Design the wheel for a workshop jack that is rolled to a truck and then creeps up to 250 mm across the floor under load as it lifts.

- Axle centre: 38 mm above the floor.
- Journal: 19.9 mm in diameter and 46 mm long, from a 24.9 mm shoulder to its end.
- The wheel is kept on by a washer 37 mm across and 3 mm thick, whose outer face stands 42.6 mm from the shoulder, with a retaining ring 24 mm across outside it.
- Load: 7 kN on each wheel at the lowest height, and up to 13 kN near the top if the truck can't follow the jack; at walking pace or slower.
- Concrete floors, with grit, water and oil. The wheel should need no greasing.
- 3,000 a year.

Nylon runs dry on a steel journal and stands oil and water, so the wheel needs no bush. It is solid PA6, 76 mm across to suit the axle height. At 44 mm wide it is too thick to mould without voids, so I turn it from cast stock.

The bore is 20.3 mm. A recess 42 mm across and 5 mm deep takes the washer and ring inside the wheel's width. It leaves a 39 mm hub with 0.6 mm of end play, and the bore bears at most 13 kN / (39 × 19.9 mm) = 17 MPa.

The tread is crowned by 3 mm with 6 mm corner radii, so a tilted axle doesn't put the load on an edge. The price of nylon is a small flat if the jack is left standing under load.

The model, in FreeCAD:

```python
"""Wheel, its axis along z and its outer side up. The origin is at the middle of its width, 22 mm from the face that meets the axle's shoulder."""

import math

import FreeCAD as App
import Part
from FreeCAD import Vector

WHEEL_D, WHEEL_W, WHEEL_CROWN, WHEEL_CORNER, RECESS_D, RECESS = 76, 44, 3, 6, 42, 5
WHEEL_BORE = 20.3

half = WHEEL_W / 2

# The crown's arc has its centre on the x axis, and the corner arcs touch it from inside
crown_r = (half**2 + WHEEL_CROWN**2) / (2 * WHEEL_CROWN)
crown_x = WHEEL_D / 2 - crown_r
corner_z = half - WHEEL_CORNER
corner_x = crown_x + math.sqrt((crown_r - WHEEL_CORNER) ** 2 - corner_z**2)
corner_angle = math.atan2(corner_z, corner_x - crown_x)


def corner_points(side):
    """Start, middle and end of a corner arc, from the flat face to the crown; side is 1 for the top, -1 for the bottom."""
    angles = (math.pi / 2, (math.pi / 2 + corner_angle) / 2, corner_angle)
    return [
        Vector(corner_x + WHEEL_CORNER * math.cos(a), 0, side * (corner_z + WHEEL_CORNER * math.sin(a)))
        for a in angles
    ]


top, bottom = corner_points(1), corner_points(-1)
sides = Part.makePolygon([
    top[0],
    Vector(WHEEL_BORE / 2, 0, half),
    Vector(WHEEL_BORE / 2, 0, -half),
    bottom[0],
])
section = Part.Wire(sides.Edges + [
    Part.Arc(*bottom).toShape(),
    Part.Arc(bottom[2], Vector(WHEEL_D / 2, 0, 0), top[2]).toShape(),
    Part.Arc(*reversed(top)).toShape(),
])
wheel = Part.Face(section).revolve(Vector(0, 0, 0), Vector(0, 0, 1), 360)
recess = Part.makeCylinder(RECESS_D / 2, RECESS, Vector(0, 0, half - RECESS))

result = wheel.cut(recess)
Part.show(result)
```
